Two passengers sit in an open aircraft cabin that flies at 80 km/h. They need a clear pane in front of their legs and chests.

- Datum: the craft's centreline and the ground. The pane stands upright against flat aluminium tabs.
- Tabs take M5 screws at these points: x = ±90 and ±420 mm at 839 mm up; x = ±480 mm at 600 mm up.
- A 40 mm cross tube runs behind the pane, its axis 780 mm up. Its front is level with the tabs' faces, so the pane touches it.
- Room: within ±520 mm across, from 540 to 1,180 mm up. Propellers turn just outside.
- It must not splinter if struck.
- The tabs' frame is aluminium. Surfaces run from -5 to 60 °C; assembly is at 20 °C.
- Washers 15 mm across are to hand.
- Production: 10 craft a year, one pane each.

Polycarbonate is the choice because it dents where acrylic would splinter. The pane is flat, so it is routed from 3 mm sheet and needs no forming.

It is 1,000 mm wide and runs from 560 to 1,010 mm up. Above 840 mm the sides slope in to 740 mm at the top. All corners are rounded to 40 mm, which leaves no sharp point near a face or hand.

The top 171 mm stands free above the upper screws. At 80 km/h the air presses with about 300 Pa, which bends that strip by at least 6 mm, at some 3 MPa away from the screws. The bottom edge hangs 220 mm below the cross tube and is held only at its ends, so its middle bends more: at least 16 mm, at some 5 MPa. Both are acceptable, since the pane bends toward open legroom and polycarbonate yields only near 60 MPa.

Heat decides the holes. Polycarbonate grows about 42 millionths per degree more than aluminium. Over 480 mm and 40 degrees that is 0.8 mm. Holes of 7 mm on M5 screws give 1 mm each way, and the 15 mm washers still cover them. The outermost holes keep 17 mm of material to the edge.

The part in CadQuery (millimetres):

```python
"""Windscreen, drawn lying flat: x runs across from the craft's centreline, y is the height above the ground, and z runs forward from the tabs' faces."""

import math
import cadquery as cq

SIDES = (1, -1)  # left, right
MAIN = (40, 2)
POST = (42, 3)
ROOT_GAP = 0.15  # a tab's edge stands this far off the tube that it is welded to
POST_X = 540
SILL_Z = 780
SHIELD_HALF, SHIELD_Z, SHIELD_T, SHIELD_HOLE = 500, (560, 1010), 3, 7  # wide holes let the pane expand
TAB_REACH = 48
TAB_X = (-420, -90, 90, 420)
TAB_Z = 600


def tab_foot(stock):
    """How far from a tube's axis a tab behind the pane meets it."""
    return math.sqrt((stock[0] / 2) ** 2 - (MAIN[0] / 2 - SHIELD_T) ** 2) + ROOT_GAP


SCREEN_TABS = [*[(x, SILL_Z + tab_foot(MAIN) + TAB_REACH) for x in TAB_X], *[(side * (POST_X - tab_foot(POST) - TAB_REACH), TAB_Z) for side in SIDES]]

result = (
    cq.Workplane("XY")
    .polyline([
        (-SHIELD_HALF, SHIELD_Z[0]), (SHIELD_HALF, SHIELD_Z[0]), (SHIELD_HALF, SILL_Z + 60), (SHIELD_HALF - 130, SHIELD_Z[1]), (130 - SHIELD_HALF, SHIELD_Z[1]),
        (-SHIELD_HALF, SILL_Z + 60),
    ])
    .close()
    .extrude(SHIELD_T)
    .edges("|Z")
    .fillet(40)
    .pushPoints(SCREEN_TABS)
    .circle(SHIELD_HOLE / 2)
    .cutThruAll()
)
```
